On a small quadcopter, a receiver aerial for 2.4 GHz has to be held straight and clear of the frame by a light tube that lets radio waves through and survives crashes. From the tube's lower end, the first 6 mm sit in a soft socket of 2.8 mm bore, and a soft cap, also of 2.8 mm bore, covers the last 12.7 mm; both must hold by their own stretch. The aerial enters from below, is up to 1.5 mm thick and has a 31 mm live end that should lie wholly inside. Yearly need: 1,000.

Nothing here calls for a shaped part, so I cut plain extruded tube to length on a saw. Polypropylene doesn't screen the aerial, and it bends in a crash where a brittle plastic would snap.

The outside is 3 mm, which stretches the socket and the cap by 0.2 mm each, so neither needs glue. The 2 mm bore leaves 0.5 mm of room round a 1.5 mm aerial, measured on the diameter, and a wall of 0.5 mm.

Length follows from the live end: 31 mm plus 3 mm to spare makes 34 mm. Of that, 6 mm is in the socket and 12.7 mm under the cap, which leaves 15.3 mm bare between them. Both ends are cut square and alike, so the tube can go in either way round.

The part in CadQuery (millimetres):

```python
"""Antenna tube."""

import cadquery as cq

tube_d, tube_bore, tube_length = 3, 2, 34

result = (
    cq.Workplane("XY")
    .circle(tube_d / 2)
    .circle(tube_bore / 2)
    .extrude(tube_length)
)
```
